We need the upper cover of a one-piece wing for an uncrewed cargo aircraft, 40 a year. Datum: aircraft centreline, x aft from the inner booms' noses, y outboard, z up from the skids' underside, both sides alike, in mm.

- Nose x / chord: 4,290 / 1,900 at y 530; 4,690 / 1,370 at y 1,365 to 1,655; 5,140 / 1,030 at y 4,325 to 4,615; 5,750 / 580 at y 6,720. Tips end at y 7,250.
- Nose z: 1,925 at y 530; 2,200 at both booms; 2,280 at y 6,720; 2,398 at the tips. The chord falls aft at 4°.
- Fillets carry the nose further forward, by 70 at the root and 130 at each boom, and the tail further aft, by 110 at each boom.
- The lower cover meets it on the chord plane.
- Spars at 17% and 69% of the root chord, and ribs, bond inside. So do a core and inner facing, out to y 4,325.
- Ailerons run from y 4,790 to about 6,590, hinged 135 ahead of the tail.
- Lamp stud M8 at x 6,150, y 7,140.
- Lifting inserts, 20 across, at x/y 4,760/330, 5,150/330, 5,040/1,450 and 5,040/1,570.

A full-power climb bends the root by 37 kN m, with about 200 between covers. It must be light and stand rain.

The cover runs from tip to tip in one piece, so no joint falls at the root, where bending is greatest. It is bakelite, cured between matched moulds that give both faces, with a 1.3 mm wall to save mass. Ahead of the thickest point, which lies at a third of the chord, the wall thins to about 1 mm before it reaches the nose land.

The edge lies on the chord plane, so the piece lifts straight out of its mould. Half of a 0.1 mm glue line is left there. An 8 mm land at the nose and a longer one at the tail give the lower cover something to bond to. The last 70 mm of each tip is solid.

The aileron openings reach 14 mm ahead of the hinge. The lamp stud gets a 10 mm hole and each insert 20.2 mm.

In the climb the cover takes 37 kN m / 0.2 m = 185 kN of compression. Over 988 × 1.3 mm that would be 144 MPa, and so thin a skin would buckle first. It depends on the spars, core and facing beneath it, and its strength is still to be proven.

The part in build123d (millimetres):

```python
"""Wing upper skin."""

import math
from bisect import bisect
from functools import cache
from typing import NamedTuple
from build123d import *

SKIN = 1.3
MODEL_TOLERANCE = 0.07  # half of what the moulds hold
BOND = 0.1
SEAM = 2  # sealant gap between airframe sections
INNER_Y, OUTER_Y = 1510, 4470
BLISTER = [(-315, 5, -24, -18, -13, 2, 2), (-300, 18, -46, -16, -6, 2, 2), (-250, 36, -76, -14, 0, 2.3, 2), (-180, 44, -90, -14, 2, 2.6, 2), (-90, 40, -85, -12, 2, 2.6, 2), (10, 28, -70, -8, 2, 2.6, 2)]
CREST, WEDGE, BOW = 0.33, 0.55, 2.03  # thickest point, start of the flat rear faces, curvature between them
TAPER = 2 * BOW * (WEDGE - CREST)
INCIDENCE, UPPER_SHARE, TAIL_HALF, TAIL_KNEE = 4, 0.62, 2, 90
NOSE_LAND, TAIL_LAND = 8, 0.3  # where the two skins are bonded: wide, and as a share of the length behind the knee
BOOM_SEAT = 145  # the wing keeps one section this far to each side of a boom's middle
ROOT = (4290, 1925, 1900, 0.125)
AT_INNER, AT_OUTER = (4690, 2200, 1370, 0.15), (5140, 2200, 1030, 0.15)
AT_TIP = (5750, 2280, 580, 0.15)
ROOT_Y, TIP_Y = 530, 6720
GULL = [(ROOT_Y, *ROOT, 70, 0), (640, 4350, 1947, 1825, 0.128, 22, 0), (800, 4440, 2005, 1710, 0.133, 0, 0), (1100, 4600, 2130, 1495, 0.143, 0, 0), (1250, 4665, 2184, 1405, 0.148, 35, 30), (INNER_Y - BOOM_SEAT, *AT_INNER, 130, 110)]
WINGLET = [(TIP_Y, *AT_TIP, 0, 0), (6900, 5825, 2292, 525, 0.14, 0, 0), (7060, 5965, 2322, 415, 0.125, 0, 0), (7180, 6140, 2362, 265, 0.11, 0, 0), (7250, 6290, 2398, 115, 0.11, 0, 0)]
CANARD_MID, CANARD_END = (150, 2310, 700, 0.15), (550, 2135, 510, 0.15)
CANARD_SEAT = (1290, 1400)


def along(rows, at):
    """The row at a place between two rows, on curves that pass through all rows and never overshoot them."""
    k = min(max(bisect([r[0] for r in rows], at) - 1, 0), len(rows) - 2)
    a, b = rows[k], rows[k + 1]
    h = b[0] - a[0]
    t = (at - a[0]) / h

    def slope(j, i):
        near = rows[max(j - 1, 0):j + 2]
        rates = [((q[i] - p[i]) / (q[0] - p[0]), q[0] - p[0]) for p, q in zip(near, near[1:])]
        (p, hp), (q, hq) = rates[0], rates[-1]
        return 3 * (hp + hq) / ((2 * hq + hp) / p + (hq + 2 * hp) / q) if p * q > 0 else 0

    return (at, *((1 + 2 * t) * (1 - t) ** 2 * a[i] + t * (1 - t) ** 2 * h * slope(k, i) + t * t * (3 - 2 * t) * b[i] + t * t * (t - 1) * h * slope(k + 1, i) for i in range(1, len(a))))


def between(a, b, at):
    """The row at a place on the straight line from one row to another."""
    return tuple(p + (q - p) * (at - a[0]) / (b[0] - a[0]) for p, q in zip(a, b))


def thirds(rule, start, end):
    return [rule(start + (end - start) * k / 3) for k in range(4)]


def curved(rows, last=math.inf):
    """Runs from each row to the next: two rows where the section stays, four where it changes."""
    given = [along(rows, x) for x in sorted({min(r[0], last) for r in rows})]
    return [[a, b] if math.dist(a[1:], b[1:]) < 1e-9 else thirds(lambda at: along(rows, at), a[0], b[0]) for a, b in zip(given, given[1:])]


def through(points):
    """Control points of the cubic through four evenly spaced points."""
    if len(points) == 2:
        return [tuple(p) for p in points]
    weights = ((6, 0, 0, 0), (-5, 18, -9, 2), (2, -9, 18, -5), (0, 0, 0, 6))
    return [tuple(sum(w * v for w, v in zip(row, values)) / 6 for values in zip(*points)) for row in weights]


def straight(corners):
    """A polygon as a section: a ring of spans, each given by its control points."""
    return [[a, b] for a, b in zip(corners, [*corners[1:], corners[0]])]


def outline(section):
    return Wire([Edge.make_bezier(*span) if len(span) > 2 else Edge.make_line(*span) for span in section])


def lofted(runs, section, plane):
    """One solid through the sections of all rows, with a patch for each span of each run."""
    nets = [[[[tuple(plane(row[0]).from_local_coords(p)) for p in span] for span in section(row)] for row in run] for run in runs]
    faces = [Face(outline(nets[0][0])), Face(outline(nets[-1][-1]))]
    for run in nets:
        for spans in zip(*run):
            net = [through(track) for track in zip(*spans)]
            flat = len(net) == 2 and len(run) == 2
            faces.append(Face(Wire.make_polygon([*net[0], *net[1][::-1]])) if flat else Face.make_bezier_surface(net).transform_geometry(Matrix()))
    return Solid(Shell(faces))


def to_tolerance(piece):
    """Large laminates are modelled to MODEL_TOLERANCE, not to the kernel's tenth of a nanometre, which keeps their meshes workable."""
    for corner in piece.vertices():
        corner.wrapped.TShape().UpdateTolerance(MODEL_TOLERANCE)
    return piece


def quadrant(half, mid, end, fullness):
    """From the keel or crown to the widest line; a fullness of 2 gives an ellipse."""
    handle = (2 ** (-1 / fullness) - 0.5) * 8 / 3
    return [(0, end), (handle * half, end), (half, mid + handle * (end - mid)), (half, mid)]


def ring(rows, x, wall=0):
    """A hull's section at x, moved in by a wall; x across and y up."""
    now, ahead = along(rows, x), along(rows, x + 0.1)
    inward = [wall * math.hypot(1, (b - a) / 0.1) for a, b in zip(now, ahead)]
    lower, upper = quadrant(now[1] - inward[1], now[3], now[2] + inward[2], now[5]), quadrant(now[1] - inward[1], now[3], now[4] - inward[4], now[6])[::-1]
    return [lower, upper, *([(-y, z) for y, z in span[::-1]] for span in (upper, lower))]


def once(rule):
    """Keeps what a rule gives for a list of rows."""
    kept = cache(lambda rows, *sizes: rule(list(rows), *sizes))
    return lambda rows, *sizes: kept(tuple(rows), *sizes)


@once
def hull(rows, wall=0):
    """A smooth body through the rows; with a wall, the room inside it, which is open where the body ends wide."""
    inset = lambda row, x: 1.2 * wall * max(1 - abs(x - row[0]) / 60, 0) * (row[1] < 20)
    runs = [[(r[0] + inset(rows[0], r[0]) - inset(rows[-1], r[0]),) for r in run] for run in curved(rows)]
    return lofted(runs, lambda row: ring(rows, row[0], wall), Plane.YZ.offset)


def half_thickness(row, s, share):
    """Height of one face above the chord, at the share s of the chord."""
    shape = 0.5 * math.sqrt(max(1 - (1 - s / CREST) ** 2, 0)) if s < CREST else 0.5 - BOW * (s - CREST) ** 2 if s < WEDGE else TAPER * (1 - s)
    return 2 * share * row[4] * row[3] * shape + TAIL_HALF * (2 * shape if s < CREST else 1)


def chord_z(row, x):
    return row[2] - (x - row[1]) * math.tan(math.radians(INCIDENCE))


def face_z(row, x, side, wall=0):
    """Height of the wing's or canard's upper (1) or lower (-1) face at x, moved in by a wall."""
    s = (x - row[1]) / row[3]
    full = half_thickness(row, CREST, UPPER_SHARE if side > 0 else 1 - UPPER_SHARE)
    high = half_thickness(row, s, UPPER_SHARE if side > 0 else 1 - UPPER_SHARE)
    return chord_z(row, x) + side * (high - wall * (high / full if s < CREST else 1))


NOSE_ARC = math.radians(55)  # the share of the elliptic nose that a fillet draws forward


def aerofoil(row, wall=0, cambered=True):
    """One section, in x aft and y up: an elliptic nose, a parabolic back, and two flat faces that run to a blunt tail."""
    _, nose, _, chord, _, fore, aft = row
    tip = nose - fore + (NOSE_LAND + wall * fore / 25 if wall > 0 else wall)
    crest, wedge, knee, tail = nose + CREST * chord, nose + WEDGE * chord, nose + chord - min(TAIL_KNEE, 0.3 * chord), nose + chord + aft
    faces = []
    for side in (1, -1):
        share = 0.5 + side * (UPPER_SHARE - 0.5) * cambered
        full, at_wedge, at_knee = (half_thickness(row, (x - nose) / chord, share) - wall for x in (crest, wedge, knee))
        spans = []
        for start, end in ((0, NOSE_ARC), (NOSE_ARC, math.pi / 2)):
            handle = 4 / 3 * math.tan((end - start) / 4)
            spans.append([(crest - (crest - nose) * (math.cos(a) - h * math.sin(a)), full * (math.sin(a) + h * math.cos(a))) for a, h in ((start, 0), (start, handle), (end, -handle), (end, 0))])
        spans[0][:2] = [(tip, high) for _, high in spans[0][:2]]
        spans.append([(crest + (wedge - crest) * k / 3, full + (at_wedge - full) * drop) for k, drop in enumerate((0, 0, 1 / 3, 1))])
        land = TAIL_LAND if wall > 0 else 0
        spans += [[(wedge, at_wedge), (knee, at_knee)], [(knee, at_knee), (tail - land * (tail - knee) - min(wall, 0), TAIL_HALF - wall + land * (at_knee + wall - TAIL_HALF))]]
        faces.append([[(x, chord_z(row, x) * cambered + side * high) for x, high in span] for span in spans])
    upper, lower = faces
    return [*upper, [upper[-1][-1], lower[-1][-1]], *(span[::-1] for span in lower[::-1])]


def across(y):
    """The plane of a section along the span, with x aft and z up."""
    return Plane.XZ.offset(-y)


def panel(runs, wall=0):
    return lofted(runs, lambda row: aerofoil(row, wall), across)


def tapered(rows, start, end):
    return thirds(lambda y: between(*rows, y), start, end)


def fillet_run(rows, start, end, ahead=130, behind=110):
    """The run from start, at a boom's side, to end, over which the fillets of nose and tail run out."""
    return sorted((*row[:5], ahead * (1 - k / 3) ** 2, behind * (1 - k / 3) ** 2) for k, row in enumerate(tapered(rows, start, end)))


def both_sides(runs):
    """The port runs added to the starboard ones, with a stretch of one section wherever two runs lie apart."""
    runs = [[(-r[0], *r[1:]) for r in run[::-1]] for run in runs[::-1]] + runs
    joined = runs[:1]
    for run in runs[1:]:
        joined += [[joined[-1][-1], run[0]], run] if run[0][0] > joined[-1][-1][0] + 1 else [run]
    return joined


MID_PANEL = ((INNER_Y + BOOM_SEAT, *AT_INNER, 0, 0), (OUTER_Y - BOOM_SEAT, *AT_OUTER, 0, 0))
OUTER_PANEL = ((OUTER_Y + BOOM_SEAT, *AT_OUTER, 0, 0), WINGLET[0])
CANARD_PANEL = ((0, *CANARD_MID, 0, 0), (CANARD_SEAT[0], *CANARD_END, 0, 0))
FILLET_RUN = 150


def wing_runs(last=math.inf):
    (a, *_), (b, *_), (c, *_) = *MID_PANEL, OUTER_PANEL[0]
    mid = [fillet_run(MID_PANEL, a, a + 2 * FILLET_RUN), tapered(MID_PANEL, a + 2 * FILLET_RUN, b - 2 * FILLET_RUN), fillet_run(MID_PANEL, b, b - 2 * FILLET_RUN)]
    outer = [fillet_run(OUTER_PANEL, c, c + FILLET_RUN), tapered(OUTER_PANEL, c + FILLET_RUN, TIP_Y)]
    return both_sides([*curved(GULL), *mid, *outer, *curved(WINGLET, last)])


PITCH = {3: 0.5, 4: 0.7, 5: 0.8, 6: 1, 8: 1.25, 10: 1.5, 12: 1.75}
UP = (0, 0, 1)


def drill_depth(bore):
    """How deep the drill's full diameter goes in a blind hole."""
    return bore.depth + (3 * PITCH[bore.d] if bore.work == "tap" else 0)


def cutters(bores):
    shapes = []
    for bore in bores:
        r = bore.d / 2
        core = r - PITCH[bore.d] / 2 if bore.work == "tap" else r
        end = [(core, bore.depth), (core, drill_depth(bore)), (0, drill_depth(bore) + 0.6 * core)] if bore.blind else [(0, bore.depth)]
        start = -2 if bore.countersink else 0
        corners = list(dict.fromkeys([(0, start), (r, start), (r, bore.depth), *end]))
        shapes.append(Plane(bore.at, z_dir=bore.way) * Solid.revolve(Plane.XZ * Face(Wire.make_polygon(corners)), 360, Axis.Z))
    return shapes


def countersinks(bores):
    """90 degree cones, from a millimetre outside to the inside of the drilled hole."""
    sizes = [(bore, bore.countersink / 2 + 1, bore.d / 2 - 0.5) for bore in bores if bore.countersink]
    return [Solid.make_cone(wide, narrow, wide - narrow, Plane(bore.at, z_dir=bore.way).offset(-1)) for bore, wide, narrow in sizes]


FLAP_TAIL, FLAP_R, FLAP_GAP, COVE = 135, 19.5, 14, 14  # hinge to tail, nose radius, room between two surfaces, skin's edge ahead of the hinge
AILERON_Y, AILERONS = 4790, (660, 1130)
AILERON_HORNS = (300, 900)
WEB_AHEAD = 45
FRONT_SPAR, ROOT_REAR_SPAR = (0.17, 0.21), 0.69  # shares of the chord
HATCH_CORNER = 15
SERVO_HATCH = (-275, -128, -135, 55)
BOOM_FITTING = (25, 140)
LUG_Y = 295
LUG_X = (4730, 5240)
LUG_R = 30
LUG_T = 8
LUG_HEEL = (130, 55)
INSERT, INSERTS = (20, 15), [(4760, 330), (5150, 330), (5040, INNER_Y - 60), (5040, INNER_Y + 60)]  # for the handling frame, potted in the wing's upper cover: x, y
WING_HOLE = 110  # cable ways into booms and pod


class Laminate(NamedTuple):
    """A moulded skin: what lies between two bodies on one side of a parting, less its openings, the notches in its rim and what is drilled."""
    outer: Solid
    inner: Solid
    side: Solid
    pull: tuple
    openings: tuple = ()
    notches: tuple = ()
    outline: Solid = None
    bores: tuple = ()


def laminate(form):
    with BuildPart() as piece:
        add(form.outer & (form.side & form.outline if form.outline else form.side))
        as_splines = [cone.transform_geometry(Matrix()) for cone in countersinks(form.bores)]  # like the skin that they cut
        for tools in filter(None, ([form.inner], [*form.openings, *form.notches], cutters(form.bores), as_splines)):
            add(tools, mode=Mode.SUBTRACT)
    return to_tolerance(piece.part)


def block(x0, x1, y0, y1, z0, z1):
    return Solid.make_box(abs(x1 - x0), abs(y1 - y0), abs(z1 - z0), Plane((min(x0, x1), min(y0, y1), min(z0, z1))))


def through_z(corners):
    return Solid.extrude(Plane.XY.offset(1500) * Face(Wire.make_polygon(corners)), (0, 0, 1500))


@cache
def hinge_plane(panel_rows, y, hand=1):
    """Origin on a control surface's hinge at y, x square to the rear spar, y along the hinge to starboard."""
    def point(y):
        row = between(*panel_rows, y)
        x = row[1] + row[3] - FLAP_TAIL
        return Vector(x, hand * y, (face_z(row, x, 1) + face_z(row, x, -1)) / 2)
    way = ((point(y + 1) - point(y)) * hand).normalized()
    aft = way.cross(Vector(0, 0, 1)).normalized()
    return Plane(point(y), x_dir=aft, z_dir=aft.cross(way))


def flap_cutout(panel_rows, y, lengths, hand):
    at, span = hinge_plane(panel_rows, y, hand), sum(lengths) + FLAP_GAP * len(lengths)
    corners = [at.from_local_coords((x, hand * s)) for x, s in ((-COVE, -FLAP_GAP), (300, -FLAP_GAP), (300, span), (-COVE, span))]
    return through_z([(p.X, p.Y) for p in corners])


def chord_side(runs, side):
    """All that lies above (1) or below (-1) the chords."""
    first, last = runs[0][0], runs[-1][-1]
    x0, x1, far = first[1] - 2600, first[1] + 1800, first[2] + side * 900
    parting = lambda row: straight([(x0, chord_z(row, x0) + side * BOND / 2), (x1, chord_z(row, x1) + side * BOND / 2), (x1, far), (x0, far)])
    return lofted([[(first[0] - 100, *first[1:]), first], *runs, [last, (last[0] + 100, *last[1:])]], parting, across)


def hatch_way(at, x0, x1, y0, y1, reach, gap=0):
    """An opening's outline, less a gap, drawn out from its plane."""
    with BuildSketch() as shape:
        with Locations(((x0 + x1) / 2, (y0 + y1) / 2)):
            RectangleRounded(abs(x1 - x0) - 2 * gap, abs(y1 - y0) - 2 * gap, HATCH_CORNER - gap)
    return Solid.extrude(at * shape.face(), at.z_dir * reach)


def servo_opening(panel_rows, y, horn, hand, gap=0):
    hinge, (x0, x1, y0, y1) = hinge_plane(panel_rows, y, hand), SERVO_HATCH
    at = Plane(hinge.from_local_coords((0, hand * horn, -FLAP_R)), x_dir=hinge.x_dir, z_dir=UP)
    return hatch_way(at.offset(-150), x0, x1, hand * y0, hand * y1, 300, gap)


def blisters(panel_rows, y, horns, wall):
    """They stand upright, so that they leave the mould, with the pushrod in their middle."""
    body, hinges = hull(BLISTER, wall), {hand: hinge_plane(panel_rows, y, hand) for hand in (1, -1)}
    return [Plane(at.from_local_coords((0, hand * s, -50)), x_dir=at.x_dir, z_dir=UP).offset(50) * body for hand, at in hinges.items() for s in horns]


def web_x(row, rear):
    """The flat outer face of a spar's web."""
    if not rear:
        return row[1] + FRONT_SPAR[0] * row[3]
    y, tail = abs(row[0]), row[1] + row[3]
    if row[1] < CANARD_END[0] + 1 or y >= MID_PANEL[1][0]:
        return tail - FLAP_TAIL - WEB_AHEAD / hinge_plane(CANARD_PANEL if row[1] < ROOT[0] else OUTER_PANEL, 0).x_dir.X
    if y <= MID_PANEL[0][0]:
        return row[1] + ROOT_REAR_SPAR * row[3]
    return between(*((r[0], web_x(r, True)) for r in MID_PANEL), y)[1]


def fitting_x(row, rear):
    return web_x(row, rear) + (1 if rear else -1) * (BOOM_FITTING[0] / 2 + BOND)


def wing_hole_x(row):
    return (web_x(row, False) + web_x(row, True)) / 2


BOOM_ROW = {"inner": GULL[-1], "outer": (OUTER_Y, *AT_OUTER, *GULL[-1][5:])}
BOOM_Y = {"inner": INNER_Y, "outer": OUTER_Y}
POD_HOLE_X = 5470
SOLID_TIP_Y, NAV_LIGHT = 7180, (7140, 6150)  # y; y and x


@cache
def wing_skin_form(side):
    outer, inner = panel(wing_runs()), panel(wing_runs(SOLID_TIP_Y), SKIN)
    openings = [flap_cutout(OUTER_PANEL, AILERON_Y, AILERONS, hand) for hand in (1, -1)]
    if side > 0:
        openings += [Solid.make_cylinder(5, 1500, Plane((NAV_LIGHT[1], hand * NAV_LIGHT[0], 1500))) for hand in (1, -1)]
        openings += [Solid.make_cylinder(INSERT[0] / 2 + BOND, 1500, Plane((x, hand * y, 1500))) for x, y in INSERTS for hand in (1, -1)]
    else:
        outer, inner = outer.fuse(*blisters(OUTER_PANEL, AILERON_Y, AILERON_HORNS, 0)), inner.fuse(*blisters(OUTER_PANEL, AILERON_Y, AILERON_HORNS, SKIN))
        openings += [servo_opening(OUTER_PANEL, AILERON_Y, horn, hand) for horn in AILERON_HORNS for hand in (1, -1)]
        long, wide = BOOM_FITTING[0] / 2 + SEAM, BOOM_FITTING[1] / 2 + SEAM
        for hand in (1, -1):
            for kind, row in BOOM_ROW.items():
                y = hand * BOOM_Y[kind]
                openings += [block(x - long, x + long, y - wide, y + wide, 1500, 3000) for rear in (False, True) for x in [fitting_x(row, rear)]]
                openings.append(Solid.make_cylinder(WING_HOLE / 2, 1500, Plane((wing_hole_x(row), y, 1500))))
            openings += [block(x - LUG_R - SEAM, x + LUG_HEEL[0] + SEAM, hand * (LUG_Y - SEAM), hand * (LUG_Y + LUG_T + SEAM), 1500, 3000) for x in LUG_X]
            openings.append(Solid.make_cylinder(WING_HOLE * 0.75, 1500, Plane((POD_HOLE_X, hand * 170, 1500))))
    return Laminate(outer, inner, chord_side(wing_runs(), side), (0, 0, side), tuple(openings))


@cache
def make_wing_skin(side):
    return laminate(wing_skin_form(side))


result = make_wing_skin(1)
```
